Covers a robot's drive wheel from the side, where feet and door frames touch it. Flame class V-0. 600 a year.

Datum: the floor, the axle's upright plane, and face P, level with the cover's back; "out" is away from the robot.
- Two M4 threads in face P, 218 mm up, 70 mm before and behind the axle.
- Two posts with M4 threads in their lower ends, 25.2 mm up, 96 mm before and behind, 8 mm out.
- The skirt round it has a round opening of 130.3 mm radius, centred 96 mm up. The seam should be even. The skirt's lower edge is 22 mm up.
- The wheel's brake is 80 mm across and stands 22 mm out. Its centre moves between 72 and 93 mm up.
- The tyre, 165 mm across and on the same centre, turns 3.5 mm inward of face P.
- The robot's width limit lies 71 mm out.
- The largest mould we can have is for 350 mm.

A domed face, flat ears behind the skirt and a level sole in one piece call for moulding, and at about 260 mm it is within the mould limit. Grade V-0 ABS takes knocks, and the wall is 3 mm throughout.

The edge has a 130 mm radius at the back, which leaves 0.3 mm to the skirt. One degree of draft opens that to about 0.8 mm at the top. Below, the cover is cut off level with the skirt's lower edge. The dome rises to about 42 mm. That stays far within the width limit and leaves over 10 mm outside the brake. The brake comes closest above the sole, within about 7 mm at the bottom of its travel. The tightest place is the sole's back edge, which the tyre's side passes at 3.5 mm.

The two upper screws sit in ears that reach past the round edge, so the skirt hides them. The lower two go up through the sole. Their holes lie across the mould's pull, so they are drilled afterwards in a jig, which saves a slide.

The model, in build123d:

```python
"""Wheel cover. The origin lies in face P, in the axle's upright plane and 96 mm above the floor; y points up and z out."""

import math
from build123d import *

WALL = 3  # formed and moulded covers
SKIRT_Z = 22
COVER_R = 130  # wheel cover
COVER_Z = 96
COVER_DOME = ((136, 0), (104, 33), (0, 43))  # radius and height of foot, crease and crown
COVER_OVAL = 1.28  # the dome is that much taller than wide
COVER_EARS = [(-70, 122), (70, 122)]
COVER_FOOT = (96, 8)  # screws in its sole, from its middle and its back
CLEAR = {3: 3.4, 4: 4.5, 5: 5.5, 6: 6.6}  # ISO 273 medium
LOW = (Align.CENTER, Align.CENTER, Align.MIN)


def sin(a):
    return math.sin(math.radians(a))


def cos(a):
    return math.cos(math.radians(a))


def tan(a):
    return math.tan(math.radians(a))


def cover_body(inset):
    (foot, _), crease, (_, crown) = COVER_DOME
    with BuildPart() as dome:
        with BuildSketch(Plane.XZ) as section:
            with BuildLine():
                knee = (crease[0] - 0.45 * inset, crease[1] - 0.95 * inset)
                Polyline((0, crown - inset), (0, 0), (foot - 1.4 * inset, 0), knee)
                TangentArc((0, crown - inset), knee, tangent=(1, 0))
            make_face()
            fillet(section.vertices().sort_by_distance((*knee, 0))[0], 14 - inset)
        revolve(axis=Axis.Z)
    with BuildPart() as body:
        Cone(COVER_R - inset, COVER_R - inset - 2 * crown * tan(1), 2 * crown, align=LOW)
        split(bisect_by=Plane((0, SKIRT_Z - COVER_Z + inset, 0), z_dir=(0, cos(1), -sin(1))))
        add(dome.part.transform_geometry(Matrix([[1, 0, 0, 0], [0, COVER_OVAL, 0, -8], [0, 0, 1, -0.5]])), mode=Mode.INTERSECT)
    return body.part


def cover_moulding():
    with BuildPart() as cover:
        add(cover_body(0))
        with BuildSketch():
            for x, y in COVER_EARS:
                SlotCenterPoint((0.95 * x, 0.95 * y), (x, y), 14)
        extrude(amount=WALL)
        add(cover_body(WALL), mode=Mode.SUBTRACT)
        with Locations(*COVER_EARS):
            Hole(CLEAR[4] / 2)
    return cover.part


with BuildPart() as cover:
    add(cover_moulding())
    with Locations(*[Location((s * COVER_FOOT[0], SKIRT_Z - COVER_Z, COVER_FOOT[1]), (90, 0, 0)) for s in (1, -1)]):
        Hole(CLEAR[4] / 2, 2 * WALL)

result = cover.part
```
